- Leads a cable harness through the greased drive that rolls a welding robot's forearm, and keeps the grease off it. The tube stands still while the drive turns round it.
- Datum: the front face of an aluminium bulkhead, forward positive.
- Bulkhead: 12 mm thick, with a 32 mm bore. Cables behind, grease in front. The tube is held only here.
- The drive's input shaft, bore 36 mm, spins at up to 3,500 rpm from 6 to 88 mm.
- A lip seal 32 × 50 × 7 turns with the output, from 89 to 96 mm, at up to 70 rpm. It is pushed on from the front.
- Rubber bushes for a 26 mm bore go into both ends, which must lie clear of bulkhead and seal.
- For 800 robots a year, one in each.

Seal and bushes set the diameters: 32 mm outside and 26 mm inside, so the wall is 3 mm. That leaves 2 mm to the spinning shaft all round, and the tube must stand square in the bulkhead to keep it.

The foot is therefore a press seat, 32.08 mm across in a 32 mm bore, and a 36 mm collar, 3 mm thick, stops against the bulkhead's face. The collar sets both depth and squareness. The foot reaches 4 mm out behind, where the bush goes in.

The tube is 130 mm long and ends 18 mm beyond the seal. Its last 4 mm taper to 28.4 mm, so the lip slides on without folding. I turn it from C45, then harden and grind the track to 31.98 mm, because a lip running for years in one place would groove soft steel.

The part in build123d (millimetres):

```python
"""J4 cable tube. Its rear end lies on z = 0 and z points forward; the bulkhead's front face, the brief's datum, is at z = 16.

BULKHEAD and the last three numbers of J4_TUBE (rear end, front end, collar) are counted forward from the elbow's axis.
"""

import math
from build123d import *

BULKHEAD = (250, 262)  # between cable chamber and grease
J4_TUBE = (32, 26, BULKHEAD[0] - 4, 376, BULKHEAD[1])


def outline(corners):
    """A face in XY through corners (x, y) or (x, y, radius)."""
    points, arcs = [Vector(*c[:2]) for c in corners], []
    for k, corner in enumerate(corners):
        p, r = points[k], corner[2] if len(corner) > 2 else 0
        a, b = (points[k - 1] - p).normalized(), (points[(k + 1) % len(points)] - p).normalized()
        half = math.radians(a.get_angle(b)) / 2
        arcs.append((p + a * (r / math.tan(half)), p + (a + b).normalized() * (r / math.sin(half) - r), p + b * (r / math.tan(half))) if r else (p,))
    edges = []
    for before, arc in zip(arcs[-1:] + arcs, arcs):
        if (arc[0] - before[-1]).length > 1e-6:
            edges.append(Edge.make_line(before[-1], arc[0]))
        if len(arc) == 3:
            edges.append(Edge.make_three_point_arc(*arc))
    face = Face(Wire(edges))
    return face if face.normal_at().Z > 0 else -face


def turned(shape):
    """A turned body from its outside and its bore, both listed with z rising."""
    outside = shape["outside"]
    inside = shape.get("inside") or [(0, outside[0][1]), (0, outside[-1][1])]
    revolve(Plane.XZ * outline(outside + inside[::-1]), Axis.Z)


def cable_tube(d, inside, start, end, collar):
    """A press seat up to a collar, then a ground track with the seal's lead-in to DIN 3760."""
    r, b, seat, length = d / 2, inside / 2, collar - start, end - start
    return dict(outside=[(r - 0.4, 0), (r + 0.04, 1), (r + 0.04, seat), (r + 2, seat), (r + 2, seat + 3), (r - 0.01, seat + 3), (r - 0.01, length - 4), (r - 1.8, length)],
                inside=[(b + 0.5, 0), (b, 0.5), (b, length - 0.5), (b + 0.5, length)])


with BuildPart() as part:
    turned(cable_tube(*J4_TUBE))

result = part.part
```
